- Face of the rear panel on an outdoor machine. The plastic cap behind it is the same moulding as at the front, so it has holes that the rear doesn't use.
- Datum: middle of the sloping panel; x sideways, y up the slope.
- Panel: flat, 84 wide and 62 high, with small radii at its edges.
- Used hole at (23, −13.9): a charging socket with a 12 mm neck. A rubber ring, 12 inside and 17 outside, is squeezed on the overlay round it by the socket's flange, which is 15 across.
- Unused holes, to be closed against rain: 13.2 across at (−24, 11.8) and 4 across at (−24, −13.9).
- A rounded tongue rises from the panel. Its outline there is an ellipse with half-axes of 10.5 and 45.4, centred at (0, 39.8).
- Sun, rain, fingers.
- Volume: 1,000 a year.

This piece is a cover as much as a label: it has to bridge a 13.2 mm hole without being pushed in by a finger. I choose self-adhesive PET film 0.5 mm thick, cut on a steel-rule die. It must be a UV-stabilised outdoor grade, because plain PET turns brittle in the sun.

At 80 × 58 mm it stays about 2 mm inside the panel's edges, off their radii, and the corners are rounded to 1.5 so that they don't lift. The only hole is 12.5 mm, for the socket's neck. The rubber ring reaches out to 17, but the socket's flange squeezes it only out to 15. So it presses on 1.25 mm of film all round, and still on 1 mm if the neck sits off-centre in its hole, and seals there. The two unused holes are simply covered.

The tongue needs a notch that is open at the top. I cut it as part of an ellipse with half-axes of 10.9 and 47.1, which leaves 0.4 mm at the sides and nearly 2 mm at the tip for placing by hand.

The part in CadQuery (millimetres):

```python
"""Rear overlay."""

import math
import cadquery as cq

PANEL_TOP = (166, 22)
PANEL_FOOT = (105, 36.5)
PANEL_TILT = math.degrees(math.atan2(PANEL_FOOT[1] - PANEL_TOP[1], PANEL_TOP[0] - PANEL_FOOT[0]))
NOSE_R, NOSE_TIP = 10.5, 130
SOCKET_AT, LAMP_AT, BUTTON_AT = (-24, 147), (-24, 122), (23, 122)
OVERLAY = (80, 58, 0.5)
OVERLAY_Z = 135.5


def overlay_holes(front):
    """Centre and diameter of each hole, in the plane of the overlay."""
    holes = ((SOCKET_AT, 12.5), (LAMP_AT, 4), (BUTTON_AT, 8)) if front else ((BUTTON_AT, 12.5),)
    return [((x, (z - OVERLAY_Z) / math.cos(math.radians(PANEL_TILT))), d) for (x, z), d in holes]


front = False

tilt = math.radians(PANEL_TILT)
long = (NOSE_R + 0.4) / math.sin(tilt)
film = cq.Workplane("XY").box(*OVERLAY, centered=(True, True, False)).edges("|Z").fillet(1.5)
nose = (
    cq.Workplane("XY")
    .center(0, (NOSE_TIP - OVERLAY_Z) / math.cos(tilt) + NOSE_R / math.sin(tilt))
    .ellipse(NOSE_R + 0.4, long)
    .extrude(OVERLAY[2])
)
film = film.cut(nose)  # round the nose
for centre, d in overlay_holes(front):
    film = film.cut(cq.Workplane("XY").moveTo(*centre).circle(d / 2).extrude(OVERLAY[2]))

result = film
```
